Three status lamps and an infrared receiver sit under a sloping panel at one end of a window robot. One dark pane covers them.

Datum: the panel's outer surface, x across, y from the panel's inner end toward the rim.

- Recess: 1.0 mm deep, fan-shaped. Half width 15.9 mm at y 3.4, 26.1 mm at y 40.5, closed by an arc to y 46.1; corners about 2 mm.
- Lamps: 3 mm across, at x 0 and ±11.2, y 29.25. Their axes lean 7.5° to the pane's normal, and their tips stand 0.9 mm above the panel. They are soldered to a board 17.3 mm below their tips, and pass the recess floor through 4.35 mm openings.
- Receiver: below a 16 x 11 mm opening in the recess floor, centred at y 12.1. It must see a 38 kHz infrared remote.
- The electronics shouldn't show.
- Splashes of window cleaner, sunlight, 0 to 40 °C.
- 100,000 a year.

The pane must look black and still pass infrared. A tinted polycarbonate does both, and injection moulding gives the outline and holes in one shot. Bare, it doesn't meet the splashes: ammonia, which some window cleaners contain, attacks polycarbonate and can crack it, first round the holes. So I give the pane a siloxane hard coat, about 0.005 mm thick, on its faces, edges and holes.

The outline follows the recess with 0.1 mm of play all round. I make the pane 1.3 mm thick, so it stands 0.3 mm above the panel.

Visible light would suffer in the dark tint, so the lamps don't shine through it. Each comes up through a 4.2 mm hole. That leaves 0.6 mm round a 3 mm lamp; at the pane's underside, 1.0 mm below the panel's surface, the 7.5° lean uses 1.0 x tan 7.5° = 0.13 mm of it, and the pane's play in its recess another 0.1 mm.

The 0.37 mm left is for the placing of the lamps. They stand 15.4 mm from their board to the pane, so one that is soldered 1° askew is 15.4 x tan 1° = 0.27 mm out. A 3.6 mm hole would leave only 0.07 mm, and that lamp would press on the pane. The 4.35 mm openings below are only 0.08 mm wider all round, and the lean and the play shift them by up to 0.23 mm against the holes, so about 0.15 mm of an edge can show. That is the cover's plastic, not the electronics.

Over the receiver the pane stays whole. The recess floor round the opening gives a broad face for glue, which must be a kind that holds on the hard coat. The gate goes on the edge at the narrow end, where the recess hides most of its mark. It is cut off before the pane is coated, so that the cut is coated too.

The model, in OpenSCAD:

```openscad
// Window. x and y are the brief's; z = 0 is the pane's underside, on the recess floor, 1.0 mm below the panel's surface.
// PANEL_Y and LAMP_Y are level distances from the robot's middle to the panel's inner end and to the lamps.
// The hard coat goes on after moulding and isn't drawn.

$fn = 96;

PANEL_Y = 61.0;
PANEL_TILT = 7.5;
// along and across its panel
WINDOW_FROM = 3.5;
WINDOW_CORNER = 40.5;
WINDOW_TO = 46.0;
WINDOW_NEAR = 15.8;
WINDOW_FAR = 26.0;
WINDOW_T = 1.3;
LAMP_Y = 90.0;
LAMP_PITCH = 11.2;

eps = 0.01;

module window_outline() {
    rise = WINDOW_TO - WINDOW_CORNER;
    arc_r = (WINDOW_FAR * WINDOW_FAR + rise * rise) / (2 * rise);
    half_angle = asin(WINDOW_FAR / arc_r);
    steps = 64;

    offset(r = 2) offset(delta = -2)
        polygon(concat(
            [[-WINDOW_NEAR, WINDOW_FROM], [WINDOW_NEAR, WINDOW_FROM]],
            [for (i = [0 : steps])
                let (a = half_angle * (1 - 2 * i / steps))
                [arc_r * sin(a), WINDOW_TO - arc_r + arc_r * cos(a)]]
        ));
}

difference() {
    linear_extrude(WINDOW_T) window_outline();
    for (k = [-1 : 1])
        translate([k * LAMP_PITCH, (LAMP_Y - PANEL_Y) / cos(PANEL_TILT), -eps])
            cylinder(r = 2.1, h = WINDOW_T + 2 * eps);  // 0.6 round a 3 mm lamp, for its lean, the pane's play and a lamp soldered askew
}
```
